Rain must not get between the drone's lower frame plate and its lift-off canopy. Please design the seal for that slot; we need 60 a year.

Datum: the plate's centre and top face. One quarter of the plate's edge runs through (189, 66), (202, 89), (202, 114), (144, 172), (67, 172) and (45, 158) mm, with 8 mm corner radii; the other quarters mirror it. The canopy's inner wall stands 3 mm outside this edge all round, with 3 mm inside corners, and reaches 2 mm below the top face.

Four leg ribs stand on the plate at (±58, ±150). Their feet are 25 mm wide and reach from y = 124 to 161, with 5 mm outer corners. Four arms leave at 45° from (±28, 0). A separate seal, 51.5 mm wide, stands across each arm from 202.7 to 208.7 mm out. Expect -10 to 40 °C and frequent canopy removal.

The seal has to bridge 3 mm sideways and let the canopy slide past it. I use closed-cell EPDM foam, 3 mm thick and self-adhesive, laser-cut as one closed ring so that there are no butt joints to leak.

It laps 5 mm onto the plate for the adhesive and overhangs the edge by 4.1 mm. The canopy squeezes that overhang to 3 mm, about 27%. The outer corners have a 4.1 mm radius, to follow the canopy's rounded inside.

The ring is cut away round the four rib feet, so that it lies flat on the plate. The corner of each foot nearer x = 0 reaches 0.4 mm past the plate's edge. There the ring is only 3.5 mm wide and for about 4 mm has no plate to stick to, but the canopy presses it against the foot. At each arm it steps back to a strip about 4 mm wide, which keeps the ring whole. The step is 50.5 mm wide, 1 mm less than the arm's own seal, so the two foams press together at the sides.

CAD program (FreeCAD, mm):

```python
"""Rim seal. It sticks on the margin of the lower plate, and bridges the slot to the canopy's wall."""

import FreeCAD as App
import Part
from FreeCAD import Vector
from math import copysign, cos, radians, sin, tan

ARM_ANGLES = (225, 315, 45, 135)
ARM_X = 28
LOWER_PLAN = ((189, 66, 8), (202, 89, 8), (202, 114, 8), (144, 172, 8), (67, 172, 8), (45, 158, 8))
CANOPY_WALL = 2
CANOPY_PLAN = ((194, 65), (207, 88), (207, 116), (146, 177), (66, 177), (44, 163))
CANOPY_EDGE_R = 3  # inside
ARM_NOTCH_D = 50
RIM_SEAL_T, RIM_SEAL_LAP, RIM_SEAL_BITE = 3, 5, 1.1  # its lap on the lower plate, and how far the canopy's wall squeezes its 4.1 of overhang
ARM_SEAL_D = ARM_NOTCH_D + 1.5
ARM_SEAL_T = 6
ARM_SEAL_AT = 202.7
LEG_X = 58
LEG_Y = 150
SOCKET_W = 25
RIB_FOOT = (-26, 11)
RIB_TOE_R = 5  # it leaves the rim seal room
Z = Vector(0, 0, 1)
ARMS = [App.Placement(Vector(copysign(ARM_X, cos(radians(a))), 0, 0), App.Rotation(Z, a)) for a in ARM_ANGLES]
LEG_TOPS = [App.Placement(Vector(x, y, 0), App.Rotation(Z, 180 * (y < 0))) for y in (-LEG_Y, LEG_Y) for x in (-LEG_X, LEG_X)]


def outline(*corners):
    """A face through corners (x, y), each rounded by its third number if it has one."""
    runs = []
    for before, corner, after in zip(corners[-1:] + corners[:-1], corners, corners[1:] + corners[:1]):
        here = Vector(*corner[:2])
        if len(corner) == 2:
            runs.append([here])
            continue
        a, b = (Vector(*before[:2]) - here).normalize(), (Vector(*after[:2]) - here).normalize()
        half, r = a.getAngle(b) / 2, corner[2]
        runs.append([here + a * (r / tan(half)), here + (a + b).normalize() * (r / sin(half) - r), here + b * (r / tan(half))])
    edges = []
    for run, following in zip(runs, runs[1:] + runs[:1]):
        if len(run) == 3:
            edges.append(Part.Arc(*run).toShape())
        edges.append(Part.makeLine(run[-1], following[0]))
    return Part.Face(Part.Wire(edges))


def both_sides(*half):
    """The corners of an outline that is symmetric about its upright axis."""
    return [*half, *[(-c[0], *c[1:]) for c in reversed(half)]]


def all_round(*quarter):
    """The corners of an outline that is symmetric about both axes."""
    return both_sides(*[(c[0], -c[1], *c[2:]) for c in reversed(quarter)], *quarter)


def rib_foot():
    (inner, outer), w = RIB_FOOT, SOCKET_W / 2
    return outline(*both_sides((w, inner), (w, outer, RIB_TOE_R)))


up = Vector(0, 0, RIM_SEAL_T)
inside = outline(*all_round(*LOWER_PLAN)).makeOffset2D(-RIM_SEAL_LAP)

# The inward offset brings every corner to the same radius, edge_r
inset = CANOPY_WALL - RIM_SEAL_BITE
edge_r = CANOPY_EDGE_R + RIM_SEAL_BITE
convex, concave = edge_r + inset, edge_r - inset
radii = (concave, convex, convex, convex, convex, concave)
ring = outline(*all_round(*[(x, y, r) for (x, y), r in zip(CANOPY_PLAN, radii)])).makeOffset2D(-inset)

arm_seal = outline(*all_round((ARM_SEAL_T, (ARM_SEAL_D - 1) / 2, 0.5)))
arm_seal.translate(Vector(ARM_SEAL_AT + ARM_SEAL_T, 0, 0))

gaps = [inside]
gaps += [rib_foot().transformed(top.toMatrix()) for top in LEG_TOPS]
gaps += [arm_seal.transformed(arm.toMatrix()) for arm in ARMS]

seal = ring.extrude(up).cut([gap.extrude(up) for gap in gaps])

result = seal.removeSplitter()
Part.show(result)
```
